This body carries a rotary drive's plate bearing and encloses its belts. Datum: mounting face and plate axis, seen from behind.

- Machine: 76 mm bore; four M5 on a 65 mm square.
- Brackets, both sides: two M5, 40 apart, 10 behind the face, with 9 mm sleeves.
- Bearing: 65 outside, 7 wide, from 1 ahead of the face to 6 behind. Its outer ring is 60 inside.
- Bearing clamp: 67 nose, 78 flange from 14.3 back; on a 72 circle, M3 every 60° from 45° and a 3 mm dowel at 75°.
- Cover at 39: M4 at (±31, 35.5) and (−31, −35.5); 4 mm dowels at ±(35.5, 24).
- Belt wheel, 35.1 across, from 30 back; its centre moves 0.8 round (21.7, −21.7). Idler, 21.1 across, from 31 back; 1.5 round (−12, −26). Pinion, 17 across, on the wheel's centre, from 14.5 back.
- Load: 450 N across, 350 N along, 10 ahead of the face.
- Width at most 95. 1,000 a year.

Bearing seat, clamp register and cavity must share one axis, so I bore them from the rear in one clamping. The stock is 6063 bar, extruded to an 83 mm square with its corners cut to a 106 mm circle, then sawn and milled.

A 3 mm shoulder stops the bearing in front. Its seat ends at 5.5 mm, so the bearing stands 0.5 mm proud and the clamp presses on the ring, not on the housing.

The wheel doesn't fit the round 78.5 mm cavity. It gets a 37.2 mm pocket in one lower corner, which clears it at every setting by about 0.2 mm. That leaves 1.2 mm of wall at the sides and 3.7 mm across the corner, where no cover screw would fit. The pocket is only 9.5 mm deep, so the M5 mounting hole in that corner can't break into it.

The 4 mm collar enters the machine's bore and contains the bearing's shoulder.

The model, in build123d:

```python
"""Housing."""

from math import acos, atan2, cos, degrees, dist, radians, sin, tan
from build123d import *

PITCH = {2.5: 0.45, 3: 0.5, 4: 0.7, 5: 0.8, 6: 1}
DRILL_POINT = tan(radians(20)) / 2
SINK = 1.15
LEAD_IN = 0.3
DOWEL_PRESS = 0.02
SIDE = 83
CORNER_D = 106
HOUSING_L = 39
COLLAR_D, COLLAR_H, COLLAR_CHAMFER = 76, 4, 0.5
MOUNT_SQUARE = 65
MOUNT_M = 5
MOUNT_DEPTH = 12
SIDE_HOLE_Z, SIDE_HOLE_PITCH = 10, 40
SIDE_SEAT_D, SIDE_SEAT_DEPTH = 9, 2.1  # H7, for centring sleeves 9
SIDE_HOLE_DEPTH = 9.5
MOUTH_D, SHOULDER_T = 60.5, 3
REGISTER_D, MAIN_PROUD = 67, 0.5  # centres the bearing clamp; the bearing stands proud of its floor
CAVITY_D, CAVITY_Z = 78.5, 14
PINION_ROOM_D, WHEEL_ROOM_D, IDLER_ROOM_D, WHEEL_ROOM_DEPTH = 20, 37.2, 25.2, 9.5  # clear at every angle of the eccentrics
COVER_M, COVER_THREAD, COVER_X, COVER_Y = 4, 10.5, 31, 35.5  # in three corners; the wheel fills the fourth
DOWEL_D = 4
DOWEL_IN = 6
DOWEL_X, DOWEL_Y = 35.5, 24
MAIN_OD = 65
MAIN_W = 7
CLAMP_M, CLAMP_SCREWS, CLAMP_R, CLAMP_THREAD = 3, 6, 36, 5.5
CLAMP_DOWEL_D = 3
CLAMP_DOWEL_IN = 4.5
CLAMP_ROOM_D = 52
FLANGE_PROUD = 0.4  # the flanges that turn with the belts keep them so far off the floors that stand still
JOURNAL_R = 30.7
JOURNAL_ANGLE = -45
IDLER_JOURNAL = (-12, -26)


def polar(radius, angle):
    return radius * cos(radians(angle)), radius * sin(radians(angle))


def beside(place, radius, angle):
    return tuple(a + b for a, b in zip(place, polar(radius, angle)))


def square(size):
    return [(sx * size / 2, sy * size / 2) for sx, sy in ((1, 1), (-1, 1), (-1, -1), (1, -1))]


JOURNAL = polar(JOURNAL_R, JOURNAL_ANGLE)
MOUNT_HOLES = square(MOUNT_SQUARE)
COVER_HOLES = [(sx * COVER_X, sy * COVER_Y) for sx, sy in square(2)[:3]]
DOWELS = [(DOWEL_X, DOWEL_Y), (-DOWEL_X, -DOWEL_Y)]
CLAMP_HOLES = [polar(CLAMP_R, JOURNAL_ANGLE + (k + 0.5) * 360 / CLAMP_SCREWS) for k in range(CLAMP_SCREWS)]
CLAMP_DOWEL = polar(CLAMP_R, JOURNAL_ANGLE + 2 * 360 / CLAMP_SCREWS)
MAIN_AT = SHOULDER_T - COLLAR_H
CLAMP_AT = MAIN_AT + MAIN_W


def half_section(*corners):
    """The section of a turned piece, from corners (diameter, z) or (diameter, z, chamfer)."""
    with BuildSketch(Plane.XZ) as half:
        Polygon(*[(c[0] / 2, c[1]) for c in corners], align=None)
        for d, z, size in (c for c in corners if len(c) == 3):
            chamfer(half.vertices().sort_by_distance((d / 2, z, 0))[0], size)
    return half.sketch


def cutter(way, *corners):
    """The room of a hole that goes along z (way = 1) or against it (-1), from its wall's corners (diameter, depth)."""
    with BuildPart() as room:
        revolve(half_section((0, 0), *[(d, way * depth) for d, depth in corners]), Axis.Z)
    return room.part


def drilled(d, depth, way, lead_in=0):
    mouth = [(d + 2 * lead_in, 0), (d, lead_in)] if lead_in else [(d, 0)]
    return cutter(way, *mouth, (d, depth), (0, depth + DRILL_POINT * d))


def seat(d, depth, way, lead_in=0):
    mouth = [(d + 2 * lead_in, 0), (d, lead_in)] if lead_in else [(d, 0)]
    return cutter(way, *mouth, (d, depth), (0, depth))


def tapped(m, depth, way, sink=SINK):
    """A blind thread, drilled three pitches deeper."""
    core, bottom = m - PITCH[m], depth + 3 * PITCH[m]
    mouth = [(m * sink, 0), (m, m * (sink - 1) / 2)] if sink > 1 else [(m, 0)]
    return cutter(way, *mouth, (m, depth), (core, depth), (core, bottom), (0, bottom + DRILL_POINT * core))


def on(z, places):
    return [(x, y, z) for x, y in places]


def cornered_square(side, corner_d):
    with BuildSketch() as outline:
        Rectangle(side, side)
        Circle(corner_d / 2, mode=Mode.INTERSECT)
    return outline.sketch


def span_angles(circles):
    """A loop runs anticlockwise round circles (centre, diameter): the way outward from the span that leaves each."""
    return [degrees(atan2(b[1] - a[1], b[0] - a[0]) - acos((d - e) / 2 / dist(a, b))) for (a, d), (b, e) in zip(circles, circles[1:] + circles[:1])]


def loop(*circles):
    """The area within a band round circles (centre, diameter), given anticlockwise."""
    angles = span_angles(circles)
    with BuildSketch() as area:
        with BuildLine():
            for k, (centre, d) in enumerate(circles):
                (after, e), wrap = circles[(k + 1) % len(circles)], (angles[k] - angles[k - 1]) % 360
                ThreePointArc(*[beside(centre, d / 2, angles[k] - wrap * part) for part in (1, 0.5, 0)])
                Line(beside(centre, d / 2, angles[k]), beside(after, e / 2, angles[k]))
        make_face()
    return area.sketch


def wheel_room():
    return loop((JOURNAL, WHEEL_ROOM_D), (IDLER_JOURNAL, IDLER_ROOM_D))


def clamp_room():
    return loop(((0, 0), CLAMP_ROOM_D), (JOURNAL, PINION_ROOM_D))


with BuildPart() as housing:
    extrude(cornered_square(SIDE, CORNER_D), HOUSING_L)
    chamfer(housing.edges().group_by(Axis.Z)[0], LEAD_IN)
    revolve(half_section((0, -COLLAR_H), (COLLAR_D, -COLLAR_H, COLLAR_CHAMFER), (COLLAR_D, 0), (0, 0)), Axis.Z)
    step = CLAMP_AT - MAIN_PROUD
    revolve(half_section((0, -COLLAR_H), (MOUTH_D, -COLLAR_H), (MOUTH_D, MAIN_AT), (MAIN_OD, MAIN_AT), (MAIN_OD, step, LEAD_IN), (REGISTER_D, step),
                         (REGISTER_D, CAVITY_Z, LEAD_IN), (CAVITY_D, CAVITY_Z), (CAVITY_D, HOUSING_L), (0, HOUSING_L)), Axis.Z, mode=Mode.SUBTRACT)
    with Locations((*JOURNAL, HOUSING_L)):
        add(seat(PINION_ROOM_D, HOUSING_L - CAVITY_Z, -1), mode=Mode.SUBTRACT)
    extrude(Plane.XY.offset(CAVITY_Z) * clamp_room(), -FLANGE_PROUD, mode=Mode.SUBTRACT)
    extrude(Plane.XY.offset(HOUSING_L) * wheel_room(), -WHEEL_ROOM_DEPTH, mode=Mode.SUBTRACT)
    with Locations(*MOUNT_HOLES):
        add(tapped(MOUNT_M, MOUNT_DEPTH, 1), mode=Mode.SUBTRACT)
    with Locations(*on(HOUSING_L, COVER_HOLES)):
        add(tapped(COVER_M, COVER_THREAD, -1), mode=Mode.SUBTRACT)
    with Locations(*on(HOUSING_L, DOWELS)):
        add(drilled(DOWEL_D - DOWEL_PRESS, DOWEL_IN + 1, -1, LEAD_IN), mode=Mode.SUBTRACT)
    with Locations(*on(CAVITY_Z, CLAMP_HOLES)):
        add(tapped(CLAMP_M, CLAMP_THREAD, -1, sink=1), mode=Mode.SUBTRACT)
    with Locations((*CLAMP_DOWEL, CAVITY_Z)):
        add(drilled(CLAMP_DOWEL_D - DOWEL_PRESS, CLAMP_DOWEL_IN + 1, -1), mode=Mode.SUBTRACT)
    for way in (1, -1):
        with Locations(*[Plane((way * SIDE / 2, y, SIDE_HOLE_Z), z_dir=(way, 0, 0)) for y in (SIDE_HOLE_PITCH / 2, -SIDE_HOLE_PITCH / 2)]):
            add(seat(SIDE_SEAT_D, SIDE_SEAT_DEPTH, -1), mode=Mode.SUBTRACT)
            with Locations((0, 0, -SIDE_SEAT_DEPTH)):
                add(tapped(MOUNT_M, SIDE_HOLE_DEPTH - SIDE_SEAT_DEPTH, -1), mode=Mode.SUBTRACT)

result = housing.part
```
